- The body-side half of a toy robot's right forearm, which holds a plug-in weapon.
- Datum: the elbow's centre; sizes run along the forearm and up. The joint plane contains both.
- Upper arm: its end face is 19 from the datum, leaning back 19 degrees. An eight-sided peg, 14.4 across flats, enters there, with a wider flange behind a 1.8 wall.
- Weapon: its plug is 16 high and 8 thick, 4 below the datum, and reaches from the forearm's end at 48 back to 26. Two sprung barbs stand 0.65 proud of its sides and must catch at 38.2.
- Lamp: 5 mm, on the plug's axis, with its flange at 17 and its tip at 25.5.
- Outer half: 5.4 mm bosses at 4 back, 11 down and 21 along, 7 up.
- Load: 67 N sideways on the weapon's end, 71 beyond the forearm.
- Drops from 0.9 m. 60,000 a year.

A plug held only in the end wall would rock, so it gets two bearings: the end wall and a 1.8 mm rib that starts at 27.5 mm. Their middles are 18.7 mm apart. 67 N on the weapon's end then presses the end wall, the harder loaded of the two, with 67 x (71.7 + 18.7) / 18.7 = 324 N, about 26 MPa on the plug's two 3.5 mm edges. ABS bears that. The openings are 16.2 x 8.2 mm, 0.1 mm clear each side.

Between the bearings stands a 1.4 mm rib with its rear face at 38.2 mm, behind which the barb catches. A third rib at 18 mm cradles the lamp, so that its tip stops half a millimetre short of the plug.

All ribs lie along the pull. The half is injection moulded with a 1.8 mm wall, and the raised plate on its body side and the small bridge on top of the cuff are hollowed from inside to keep to it. A solid plate would make the wall 3 to 4.3 mm thick over some 22 x 10 mm, which would leave sink marks and, at (4.3 / 1.8)² = 5.7 times the cooling time, hold up the mould. A solid bridge would be 3.8 mm thick over some 7 x 5 mm, which takes 4.5 times the cooling time. The ribs run down to the plate's floor, and the rebate follows the bridge's wall. The outer half's designer is asked to hollow that half's bridge to 1.8 mm as well, and to lead its lip, 0.8 mm thick and 1.2 mm high, along the wall there. Two wells take the screws and fit over the outer half's bosses, and a rebate takes its lip. Half of the eight-sided elbow hole is in the rim.

CAD program (FreeCAD, mm):

```python
"""Right forearm inner."""

import math
import FreeCAD as App
import Part
from FreeCAD import Vector

WALL = 1.8
DRAFT = 1.0  # degrees, on the skin
FINE_DRAFT = 0.6  # degrees, on recesses, ribs and bosses
BLEND = 0.8  # edge radius of raised details
RELIEF = 0.6  # height of flat details that follow a face
FAR = 70  # further than any wall lies from its parting
LEAD_IN = 0.3
LIP_T, LIP_PLAY, REBATE_H = 0.8, 0.1, 1.35  # the inner part of a front half's wall stands on into a rebate in the back half
CLEAR_D, BOSS_D = 2.9, 5.4
WELL_D, WELL_WALL, SPIGOT = 5.6, 1.3, 1.0
LED_D = 5.0
LED_HOLE_D = LED_D + 0.1


def form(*corners, radius=WALL, angle=0):
    """One armour plate or mass: its corners, edge radius and turn about the pull. One with a radius under the wall stays solid."""
    return corners, radius, angle


def through(*corners):
    """The corners and their mirror images about the parting."""
    return (*corners, *((u, v, -h) for u, v, h in corners if h))


def rectangle(u0, u1, v0, v1):
    return ((u0, v0), (u1, v0), (u1, v1), (u0, v1))


def slope(degrees):
    return math.tan(math.radians(degrees))


ELBOW_DECK = 19  # from the elbow up to the face between forearm and upper arm
ELBOW_BEND = 71  # moulded in
FOREARM_T, WRIST = -4, 48  # the forearm's own axis lies under the elbow; it ends at the wrist
ELBOW_BLOCK = form(*through((-13, ELBOW_DECK, 8), (13, ELBOW_DECK, 8), (-8, ELBOW_DECK, 14), (8, ELBOW_DECK, 14), (-17, 6, 9), (17, 6, 9), (-9, -4, 16), (9, -4, 16)), angle=90 - ELBOW_BEND)
FOREARM = (
    form(*through((-19, 4, 8), (-19, -13, 8), (-4, 16, 9), (-4, -25, 9), (16, 18, 9), (16, -25, 9), (42, 12, 8), (42, -20, 8), (-15, 0, 15), (-15, -10, 15), (-3, 6, 21), (-3, -15, 21), (16, 6, 21), (16, -15, 21), (42, 3, 16), (42, -11, 16)), radius=5),  # barrel
    form(*through((35, 15, 9), (45, 15, 9), (WRIST, 12.5, 8), (35, -23, 9), (45, -23, 9), (WRIST, -20.5, 8), (35, 4, 19.5), (45, 4, 19), (WRIST, 3, 16.5), (35, -12, 19.5), (45, -12, 19), (WRIST, -11, 16.5))),  # cuff
    form(*through((12, 21, 6), (33, 19, 6), (38, 14, 8), (9, 16, 9), (12, 8, 9), (36, 6, 8))),  # top plate
    form(*through((37, 17, 5.5), (44, 17, 5.5), (46.5, 14, 7), (35.5, 14, 7), (36, 8, 7), (46, 8, 7)), radius=BLEND),  # bridge on the cuff
    form(*through((-8, -24, 8), (-3, -31, 6), (14, -31, 6), (22, -23, 8), (-6, -16, 8), (20, -16, 8))),  # elbow fin
    form((6, 2, -23), (6, -11, -23), (30, 0, -21), (30, -9, -21), (2, 5, -19), (2, -14, -19), (34, 3, -16), (34, -12, -16), radius=BLEND),  # inner plate
)
FOREARM_RIBS = [((15, t), (34, t - 3), (34, t - 1.8), (15, t + 1.2)) for t in (8.4, 11.4)]  # along the barrel
# Bridge and inner plate keep their sharp edges outside, and get rooms of their own that leave one wall
BRIDGE_ROOM = form(*FOREARM[3][0])
PLATE_ROOM = form(*((s, t, h + 0.05) for s, t, h in FOREARM[5][0]))  # a little shallower, since its floor slopes
KEY_R, KEY_PLAY = 7.8, 0.04  # eight flats locate the limb and take its heavy loads
FOREARM_POSTS = ((-4, -11, 0), (21, 7, 0))
PLUG_HALF = (8, 4)
PLUG_PLAY = 0.1
SOCKET_RIB_S = 27.5
CATCH_S = 38.2
BLASTER_LAMP_S = 18


def convex(points):
    """The convex outline round some points, anticlockwise."""
    def chain(row):
        out = []
        for p in row:
            while len(out) > 1 and (out[-1][0] - out[-2][0]) * (p[1] - out[-2][1]) - (out[-1][1] - out[-2][1]) * (p[0] - out[-2][0]) < 1e-6:
                out.pop()
            out.append(p)
        return out[:-1]

    row = sorted({(round(p[0], 9), round(p[1], 9)) for p in points})
    return chain(row) + chain(row[::-1])


def sides(outline):
    """Each side's first corner and outward normal."""
    ends = list(zip(outline, (*outline[1:], outline[0])))
    way = math.copysign(1, sum(a[0] * b[1] - a[1] * b[0] for a, b in ends))
    return [(a, Vector(b[1] - a[1], a[0] - b[0], 0).normalize() * way) for a, b in ends]


def grown(outline, by):
    edges = sides(outline)
    moved = [Vector(p[0], p[1], 0) + (m + n) * (by / (1 + m.dot(n))) for (_, m), (p, n) in zip(edges[-1:] + edges, edges)]
    return [(p.x, p.y) for p in moved]


def skeleton(f):
    """A form's corners, drawn in by its edge radius, and the outline on the parting that gives every side its draft."""
    corners, radius, _ = f
    levels = [c[2] for c in corners]
    top, bottom = max(levels), min(levels)
    heights = [h and h * (1 - radius / (top if h > 0 else -bottom)) for h in levels]
    columns = []
    for column in list(zip(*corners))[:2]:
        low, high = min(column), max(column)
        under, over = [radius + max(way * (c - end) + abs(h) * slope(DRAFT) for c, h in zip(column, heights)) for way, end in ((-1, low), (1, high))]
        columns.append([low + under + (c - low) * (1 - (under + over) / (high - low)) for c in column])
    points = list(zip(*columns, heights))
    waist = rectangle(-500, 500, -500, 500)
    for _, n in sides(convex(points)):
        reach = max(n.x * u + n.y * v + abs(h) * slope(DRAFT) for u, v, h in points)
        kept = []
        for p, q in zip(waist, (*waist[1:], waist[0])):
            s, t = [n.x * c[0] + n.y * c[1] - reach for c in (p, q)]
            if s <= 0:
                kept.append(p)
            if s * t < 0:
                kept.append(tuple(p[k] + (q[k] - p[k]) * s / (s - t) for k in (0, 1)))
        waist = kept
    return [p for p in points if p[2]], waist


def flat_sided(outlines):
    """The convex solid that some flat faces enclose."""
    faces = [Part.Face(Part.makePolygon([*outline, outline[0]])) for outline in outlines]
    middle = sum((face.CenterOfMass for face in faces), Vector()) * (1 / len(faces))
    for face in faces:
        if face.normalAt(0, 0).dot(face.CenterOfMass - middle) < 0:
            face.reverse()
    return Part.Solid(Part.Shell(faces))


def facets(f):
    """The faceted solid through a form's skeleton, one face to a plane."""
    points, waist = skeleton(f)
    corners = [Vector(*p) for p in (*points, *((u, v, 0) for u, v in waist))]
    planes = {}
    for i, a in enumerate(corners):
        for j in range(i + 1, len(corners)):
            for c in corners[j + 1:]:
                along = corners[j] - a
                normal = along.cross(c - a)
                if normal.Length < 1e-5:
                    continue
                normal.normalize()
                off = [(p - a).dot(normal) for p in corners]
                if max(off) < 1e-7 or min(off) > -1e-7:
                    along.normalize()
                    on = frozenset(k for k, d in enumerate(off) if abs(d) < 1e-7)
                    planes[on] = (along, normal.cross(along))
    outlines = []
    for on, (along, across) in planes.items():
        if any(on < other for other in planes):
            continue  # part of a larger face
        flat = {(round(corners[k].dot(along), 9), round(corners[k].dot(across), 9)): corners[k] for k in sorted(on)}
        outlines.append([flat[p] for p in convex(flat)])
    return flat_sided(outlines)


def mass(f, inset=0):
    """A form with its edges blended; with an inset of one wall, the room inside it."""
    _, radius, angle = f
    solid = facets(f)
    if radius > inset:
        solid = solid.makeOffsetShape(radius - inset, 1e-6, inter=True)
    return solid.rotated(Vector(0, 0, 0), Vector(0, 0, 1), angle) if angle else solid


def united(shapes):
    first, *rest = shapes
    return first.multiFuse(rest).removeSplitter()


def room(forms):
    return united([mass(f, WALL) for f in forms if f[1] >= WALL])


def prism(outline, start, end, grow=0.0, draft=FINE_DRAFT):
    """An outline drawn out along the pull. It narrows from start to end by the draft; a negative draft widens it."""
    near = [Vector(u, v, start) for u, v in grown(outline, grow)]
    far = [Vector(u, v, end) for u, v in grown(outline, grow - abs(end - start) * slope(draft))]
    return flat_sided([near, far, *([near[k - 1], near[k], far[k], far[k - 1]] for k in range(len(near)))])


def embossed(f, outlines):
    """Flat plates and ribs that follow a form's face."""
    reach = max(-c[2] for c in f[0]) + 2 * RELIEF
    limit = mass(f, -RELIEF)
    return [prism(outline, 0, -reach, reach * slope(FINE_DRAFT)).common(limit) for outline in outlines]


def through_parting(outline, half):
    """An outline drawn out to both sides of the parting, with draft."""
    return united([prism(outline, 0, half), prism(outline, 0, -half)])


def well_bore(at):
    """The socket for the other half's boss, the screw's clearance hole and the well for its head."""
    socket = BOSS_D / 2 + 0.1
    stations = [(-SPIGOT - 0.1, socket + LEAD_IN), (LEAD_IN - SPIGOT, socket), (0, socket), (0, CLEAR_D / 2), (WALL, CLEAR_D / 2), (WALL, WELL_D / 2), (FAR, WELL_D / 2 + FAR * slope(FINE_DRAFT))]
    profile = [(stations[0][0], 0), *stations, (stations[-1][0], 0)]
    points = [Vector(at[0] - radius, at[1], at[2] - along) for along, radius in profile]
    return Part.Face(Part.makePolygon([*points, points[0]])).revolve(Vector(*at), Vector(0, 0, -1), 360)


def well_tube(at):
    """The post round a well, widening from its joint by the draft."""
    radius, height = WELL_D / 2 + WELL_WALL, FAR + SPIGOT
    return Part.makeCone(radius, radius + height * slope(FINE_DRAFT), height, Vector(at[0], at[1], at[2] + SPIGOT), Vector(0, 0, -1))


def seam(forms):
    """The room and the inner part of its wall, just behind the parting: the back half loses it as a rebate."""
    outer = WALL - LIP_T - LIP_PLAY
    layer = Part.makeBox(900, 900, REBATE_H + 0.5, Vector(-450, -450, -REBATE_H))
    return united([mass(f, outer).common(layer) for f in forms if f[1] >= WALL and min(c[2] for c in f[0]) < 0])


def void(inside, wells, keep, lip):
    """All that is cut from a skin to leave the shell on one side of its parting.

    wells: place and joint height of the wells that take the screws' heads and locate the other half's bosses.
    keep: ribs and pads that stay in the room. lip: the seam.
    """
    other_half = Part.makeBox(900, 900, 2 * FAR, Vector(-450, -450, 0))
    hollow = united([other_half, lip, inside])
    hollow = hollow.cut([*(well_tube(p) for p in wells), *keep])
    return [*hollow.Solids, *(well_bore(p) for p in wells)]


def forearm_skin():
    return united([*(mass(f) for f in (ELBOW_BLOCK, *FOREARM)), *embossed(FOREARM[0], FOREARM_RIBS)])


def blaster_socket():
    t, h = PLUG_HALF
    return through_parting(rectangle(SOCKET_RIB_S - 0.8, WRIST + 0.8, FOREARM_T - t - PLUG_PLAY, FOREARM_T + t + PLUG_PLAY), h + PLUG_PLAY)


def elbow_port():
    """A socket with eight flats, and corners on the parting."""
    radius = KEY_R + KEY_PLAY
    corners = [Vector(radius * math.cos(k * math.pi / 4), ELBOW_DECK + 0.8, radius * math.sin(k * math.pi / 4)) for k in range(8)]
    port = Part.Face(Part.makePolygon([*corners, corners[0]])).extrude(Vector(0, -(0.8 + WALL + 0.6), 0))
    return port.rotated(Vector(0, 0, 0), Vector(0, 0, 1), 90 - ELBOW_BEND)


def forearm_ribs():
    """The rib behind which the blaster's barbs catch, the rib that carries the end of its plug, and the lamp's cradle."""
    cradle = prism(rectangle(BLASTER_LAMP_S, BLASTER_LAMP_S + 1.4, FOREARM_T - 4.5, FOREARM_T + 4.5), 0, -FAR, draft=-FINE_DRAFT)
    cradle = cradle.cut(Part.makeCylinder(LED_HOLE_D / 2, 6, Vector(BLASTER_LAMP_S - 2, FOREARM_T, 0), Vector(1, 0, 0)))
    return [cradle, *(prism(rectangle(s, s + thick, FOREARM_T - 13, FOREARM_T + 13), 0, -FAR, draft=-FINE_DRAFT) for s, thick in ((CATCH_S, 1.4), (SOCKET_RIB_S, WALL)))]


forms = (ELBOW_BLOCK, *FOREARM, BRIDGE_ROOM)  # the rebate follows the bridge's wall too
cuts = void(room((*forms, PLATE_ROOM)), wells=FOREARM_POSTS, keep=forearm_ribs(), lip=seam(forms))
forearm = forearm_skin().cut([*cuts, elbow_port(), blaster_socket()]).removeSplitter()

result = forearm
Part.show(result)
```
